The housing surrounds a 48 mm shaft coupling and lines up a gearbox with the 75 mm square bearing block of an electric cylinder. From the block's rear face as datum, the block offers a 55.96 mm register 3 mm long and four M5 threads 12 mm deep on 58 x 32 mm; the gearbox's face is 33 mm behind, with a 49.96 mm pilot reaching 3 mm forward and four M5 screws at 45 degrees on a 70 mm circle, which enter 11 mm. It holds 21 N m of torque and the weight of about 6 kg of gearbox and motor, 10 N m at the datum, in a dusty and splashed place; 400 a year.

What counts is that the two shafts line up, so the 56 mm register and the 50 mm pilot bore are cut in one set-up. The piece is milled from 6061-T6 and anodised; the loads don't call for steel.

The 50 mm bore runs on from the gearbox's end to the register. It serves as the pilot and leaves 1 mm round the coupling. The register is 3.5 mm deep for a 3 mm spigot, so the flat faces meet first.

The outside continues the block's 75 mm square. Four M5 x 35 screws go in from the gearbox's side, with their heads sunk 8 mm so that the gearbox seats flat, and reach 10 mm into the block. If the upper two alone held the 10 N m about the lower edge, 53.5 mm away, each would carry 93 N.

The gearbox's screws get M5 threads 13 mm deep in the corners, clear of the sunk heads.

The part in CadQuery (millimetres):

```python
"""Coupling housing."""

import math
import cadquery as cq

LEAD_IN, BREAK = 0.5, 0.4
DRILL_ANGLE = 140
CLEAR = {3: 3.4, 4: 4.5, 5: 5.5, 6: 6.6, 8: 9}
CORE = {5: 4.2, 6: 5, 8: 6.8, 10: 8.5, 12: 10.2}
SIDE = 75
REGISTER_D = 56
REGISTER_DEEP = 3.5
JOIN_M = 5
JOIN_W = 58
JOIN_H = 32
HOUSING_L, HOUSING_R = 33, 7
JOIN_CBORE_D = 9.5
JOIN_CBORE_DEEP = 8
GEAR_PCD = 70
GEAR_M = 5
GEAR_TAP = 13
GEAR_DRILL = 16
GEAR_PILOT_D = 50


def polar(r, angle):
    return r * math.cos(math.radians(angle)), r * math.sin(math.radians(angle))


def circle_of(pcd, count, first=0):
    return [polar(pcd / 2, first + 360 * k / count) for k in range(count)]


def corners(w, h):
    return [(w / 2, h / 2), (-w / 2, h / 2), (-w / 2, -h / 2), (w / 2, -h / 2)]


def turned(*outline):
    """A turned shape, from its (diameter, z) corners."""
    return (
        cq.Workplane("XZ")
        .polyline([(d / 2, z) for d, z in outline])
        .close()
        .revolve(360, (0, 0, 0), (0, 1, 0))
    )


def room(*outline):
    """What a boring bar takes out, from the (diameter, z) corners of its wall."""
    return turned((0, outline[0][1]), *outline, (0, outline[-1][1]))


def drill(d, depth):
    """A blind hole that ends in the drill's point, down from z = 0."""
    point = d / 2 / math.tan(math.radians(DRILL_ANGLE / 2))
    return turned((0, 0), (d, 0), (d, -depth), (0, -depth - point))


def tapped(body, m, thread, depth, z, at):
    """Blind threads, down from the face at z."""
    body = body.cut(
        cq.Workplane("XY", origin=(0, 0, z)).pushPoints(at).circle(m / 2).extrude(-thread)
    )
    core = drill(CORE[m], depth)
    for x, y in at:
        body = body.cut(core.translate((x, y, z)))
    return body


JOINS = corners(JOIN_W, JOIN_H)
GEAR_HOLES = circle_of(GEAR_PCD, 4, 45)


def square_block(length, radius):
    """The square body, with the edges of its two ends broken."""
    return (
        cq.Workplane("XY")
        .rect(SIDE, SIDE)
        .extrude(length)
        .edges("|Z")
        .fillet(radius)
        .faces("<Z or >Z")
        .edges()
        .chamfer(BREAK)
    )


housing = square_block(HOUSING_L, HOUSING_R).cut(
    room(
        (REGISTER_D + 2 * LEAD_IN, 0),
        (REGISTER_D, LEAD_IN),
        (REGISTER_D, REGISTER_DEEP),
        (GEAR_PILOT_D, REGISTER_DEEP),
        (GEAR_PILOT_D, HOUSING_L - LEAD_IN),
        (GEAR_PILOT_D + 2 * LEAD_IN, HOUSING_L),
    )
)
housing = (
    housing.faces(">Z")
    .workplane(origin=(0, 0, HOUSING_L))
    .pushPoints(JOINS)
    .cboreHole(CLEAR[JOIN_M], JOIN_CBORE_D, JOIN_CBORE_DEEP)
)
housing = tapped(housing, GEAR_M, GEAR_TAP, GEAR_DRILL, HOUSING_L, GEAR_HOLES)

result = housing
```
